Design the shaft that holds a drone's outrunner rotor in its bearings. Heights are from the motor's mounting face.

1. Two 6004 bearings (20 mm bore) stand at 8 to 20 mm and 43 to 55 mm, with a spacer between them.
2. The rotor bell sits on the upper bearing. Its hub has a 19.96 mm bore and ends at 78 mm.
3. The blade clamp lies on the hub and needs centring in its 26 mm bore, which is open to the rain above.
4. Magnets and blades are both fixed to the bell, so the shaft carries no drive torque. It carries 480 N of lift, pulling upward, at up to 2,400 rpm.
5. Below the lower bearing a closed cover leaves a space 37 mm across, down to 2 mm. No water may reach it through the shaft.
6. End play is set at assembly.
7. Outdoor use with crop chemicals; 4,000 a year.

Lift tries to pull the bell off the top, so the shaft gets a head there and a retaining ring at the bottom. The head is 4 mm high and 25.95 mm across. It holds the bell down and also centres the blade clamp with 0.05 mm of play.

The 20 mm body is a press fit in the bell. Its circlip groove ends at 7.5 mm, which leaves 0.5 mm under the bearing for a shim that sets the end play.

A 14 mm bore from below saves mass. The thinnest section, at the groove, still has 130 mm², so 480 N makes under 4 MPa. The bore is blind and its point stops 3.5 mm below the top face, so rain in the clamp cannot run through to the bearings.

I turn it from 420 stainless bar, which resists damp and mild chemicals and can be hardened. The bearing seat is then ground.

CAD program (build123d, mm):

```python
"""Motor shaft. Its head holds the bell down and centres the blade clamp"""

from math import radians, tan
from build123d import *

BEARING = (20, 42, 12)  # 6004
BEARING_Z = (8, 43)
BELL_HUB_TOP = 78
PILOT_D = 26
SHAFT_END = 3.5
CUT = Mode.SUBTRACT


def outline(*corners):
    """A polygon; a third number rounds that corner."""
    turn = sum(a[0] * b[1] - b[0] * a[1] for a, b in zip(corners, corners[1:] + corners[:1]))
    with BuildSketch() as s:
        Polygon(*[c[:2] for c in corners[::1 if turn > 0 else -1]], align=None)
        for x, y, radius in (c for c in corners if len(c) == 3):
            fillet(s.vertices().sort_by_distance((x, y, 0))[0], radius)
    return s.sketch


def posts(places, d, start, end, draft=0, mode=Mode.ADD, on=Plane.XY):
    """Round posts along the plane's normal, d across at their start."""
    length = abs(end - start)
    tip = d / 2 - length * tan(radians(draft))
    feet = [Plane(on.from_local_coords((x, y, start)), x_dir=on.x_dir, z_dir=on.z_dir * (end - start)) for x, y in places]
    add([Solid.make_cone(d / 2, tip, length, f) if draft else Solid.make_cylinder(d / 2, length, f) for f in feet], mode=mode)


def holes(places, d, start, end, draft=0, on=Plane.XY):
    posts(places, d, start, end, draft, CUT, on)


def drilled(places, d, start, end, on=Plane.XY):
    """Blind holes that end in the drill's point."""
    holes(places, d, start, end, on=on)
    holes(places, d, end, end + (0.18 * d if end > start else -0.18 * d), 70, on)


def turned(*corners, mode=Mode.ADD, on=Plane.XY):
    """Revolves (radius, height) corners about the plane's normal."""
    with BuildPart() as p:
        revolve(Plane.XZ * outline(*corners), Axis.Z)
    add(on.location * p.part, mode=mode)


CENTRE = [(0, 0)]
CIRCLIP = (19, 1.3, 1.2)  # DIN 471 for a 20 mm shaft: groove diameter, groove width, thickness
SHIM_T = 0.5  # chosen at assembly for 0.1 mm of end play
GROOVE_TOP = BEARING_Z[0] - SHIM_T
SHAFT_BORE, SHAFT_HEAD, SHAFT_TOP = 14, PILOT_D - 0.05, BELL_HUB_TOP + 4
SHAFT_BORE_END = SHAFT_TOP - 6  # the bore is blind, so that rain and spray stay out of the bearing cover

r, head, groove = BEARING[0] / 2, SHAFT_HEAD / 2, GROOVE_TOP - CIRCLIP[1]
with BuildPart() as p:
    turned((0, SHAFT_END), (r - 0.8, SHAFT_END), (r, SHAFT_END + 0.8), (r, groove), (CIRCLIP[0] / 2, groove), (CIRCLIP[0] / 2, GROOVE_TOP), (r, GROOVE_TOP),
           (r, BELL_HUB_TOP), (head, BELL_HUB_TOP), (head, SHAFT_TOP - 0.8), (head - 0.8, SHAFT_TOP), (0, SHAFT_TOP))
    drilled(CENTRE, SHAFT_BORE, 0, SHAFT_BORE_END)

result = p.part
```
